A tilting leg stands on this piece, which forms the fixed half of its hinge. Datum is the base plate's top face, at the leg's centre.

The hinge axis is tangential, 20 mm up. The leg's lug is 30 mm wide and 11 mm in radius about that axis. Its heel plate has its underside 34 mm up, and the leg swings 3 degrees each way. Two flanged pins enter from outside, 10 mm in diameter where you hold them. Their 22 mm flanges seat 42 mm apart, each with four M3 clearance holes on a 15 mm circle.

The base has M5 threads on a 48 mm square. It locates the foot by two 4 mm dowels, 37 mm apart along the hinge direction, each reaching 5 mm into the foot.

Each pin is loaded with up to 2.3 kN, vertically, 11.8 mm from the centre. The pins also push outwards with up to 1.1 kN. Keep within a 65 mm square. 360 a year, indoors.

The hinge must be stiff, because all the leg's side load ends here. I mill it from a C45 block and blacken it. The bores of both ears are reamed in line, so the pins share one axis.

The base is 62 mm square and 8 mm thick, with 5.5 mm screw holes. Two 5 mm ears leave a 32 mm gap, 1 mm either side of the lug. Their 11 mm top radius stays 3 mm under the heel plate at any swing. The ears widen by 20 degrees a side towards the base and end in 6 mm root fillets.

The ear's root is about 32 × 5 mm, or 133 mm³. The outward push acts 12 mm above it, and the pin load 6.7 mm inside the ear's middle: (1.1 × 12 + 2.3 × 6.7)/133 gives about 215 MPa in bending. C45 of this thickness yields at about 305; 6061 aluminium, at 240, would leave little.

Each ear has four M3 threads for the pin's flange. The dowel bores are 6 mm deep, under the middle of each ear.

CAD program (build123d, mm):

```python
"""Foot."""

import math
from build123d import *

LEAD_IN = 0.5  # chamfer on bores, spigots and shaft ends
CLEAR = {2.5: 2.7, 3: 3.4, 4: 4.5, 5: 5.5}
DOWEL_D = 4
DOWEL_HOLE = 6
PLATE_T = 10
FOOT_W, FOOT_T, FOOT_R = 62, 8, 3
FOOT_HOLES = 48
HINGE_Z = 30
EAR_R, EAR_LEAN, EAR_ROOT = 11, 20, 6
FOOT_SPAN = 42  # over the ears
FOOT_GAP = 32
FOOT_DOWELS = (FOOT_SPAN + FOOT_GAP) / 2  # one under the middle of each ear
FORK_LEAD = 1  # lead-in at the tips of each fork
BUSH_ID = 8
PIN_CIRCLE = 14
FOOT_PIN_D, FOOT_PIN_CIRCLE = 10, 15  # in the ear
HIGH = (Align.CENTER, Align.CENTER, Align.MAX)


def grid(x, y=None):
    """The corners of a rectangle about the origin."""
    return [(i * x / 2, j * (y or x) / 2) for i, j in ((1, 1), (-1, 1), (-1, -1), (1, -1))]


def polar(radius, angle):
    return (radius * math.cos(math.radians(angle)), radius * math.sin(math.radians(angle)))


def four_on(circle, start=0):
    return [polar(circle / 2, start + 90 * k) for k in range(4)]


def pair(x, y):
    return [(x, y), (x, -y)]


def both_sides(span, z, along):
    """Two faces that look away from each other along "x" or "y"."""
    if along == "y":
        return [Location((0, s * span / 2, z), (-90 * s, 0, 0)) for s in (1, -1)]
    return [Location((s * span / 2, 0, z), (0, 90 * s, 0)) for s in (1, -1)]


def from_below(points, z):
    return [Location((x, y, z), (0, 180, 0)) for x, y in points]


def seat(d, depth):
    """A bore with its lead-in, below z = 0."""
    with BuildPart() as bore:
        Cylinder(d / 2, depth, align=HIGH)
        Cone(d / 2, d / 2 + LEAD_IN, LEAD_IN, align=HIGH)
    return bore.part


def pin_seat(depth, d=BUSH_ID, circle=PIN_CIRCLE):
    """The bore for a pin and the four M3 threads round it, through an ear."""
    with BuildPart() as holes:
        add(seat(d, depth))
        with Locations(four_on(circle)):
            Cylinder(3 / 2, depth, align=HIGH)
    return holes.part


def ear_outline(radius, height):
    """A round-topped ear that leans out and blends into its plate; its centre stands height above y = 0."""
    x, y = polar(radius, EAR_LEAN)
    base = x + (height + y) * math.tan(math.radians(EAR_LEAN))
    with BuildSketch() as ear:
        with BuildLine():
            ThreePointArc((x, height + y), (0, height + radius), (-x, height + y))
            Polyline((-x, height + y), (-base, 0), (-base - EAR_ROOT, 0), (-base - EAR_ROOT, -1), (base + EAR_ROOT, -1), (base + EAR_ROOT, 0), (base, 0), (x, height + y))
        make_face()
        fillet(ear.vertices().filter_by(lambda v: abs(abs(v.X) - base) < 1e-3), EAR_ROOT)
    return ear.sketch


def gap_outline(gap, floor, tip):
    """The gap of a fork, flared at its tips."""
    with BuildSketch() as slot:
        half = [(gap / 2, floor), (gap / 2, tip - FORK_LEAD), (gap / 2 + 2 * FORK_LEAD, tip + FORK_LEAD)]
        Polygon(*half, *[(-x, y) for x, y in reversed(half)], align=None)
    return slot.sketch


pivot = HINGE_Z - PLATE_T
with BuildPart() as foot:
    with BuildSketch():
        RectangleRounded(FOOT_W, FOOT_W, FOOT_R)
        with Locations(grid(FOOT_HOLES)):
            Circle(CLEAR[5] / 2, mode=Mode.SUBTRACT)
    extrude(amount=FOOT_T)
    with BuildSketch(Plane.XZ):
        with Locations((0, FOOT_T)):
            add(ear_outline(EAR_R, pivot - FOOT_T))
    extrude(amount=FOOT_SPAN / 2, both=True)
    extrude(Plane.YZ * gap_outline(FOOT_GAP, FOOT_T, pivot + EAR_R), amount=FOOT_W / 2, both=True, mode=Mode.SUBTRACT)
    with Locations(both_sides(FOOT_SPAN, pivot, "y")):
        add(pin_seat(FOOT_SPAN / 2, FOOT_PIN_D, FOOT_PIN_CIRCLE), mode=Mode.SUBTRACT)
    with Locations(from_below(pair(0, FOOT_DOWELS / 2), 0)):
        add(seat(DOWEL_D, DOWEL_HOLE), mode=Mode.SUBTRACT)

result = foot.part
```
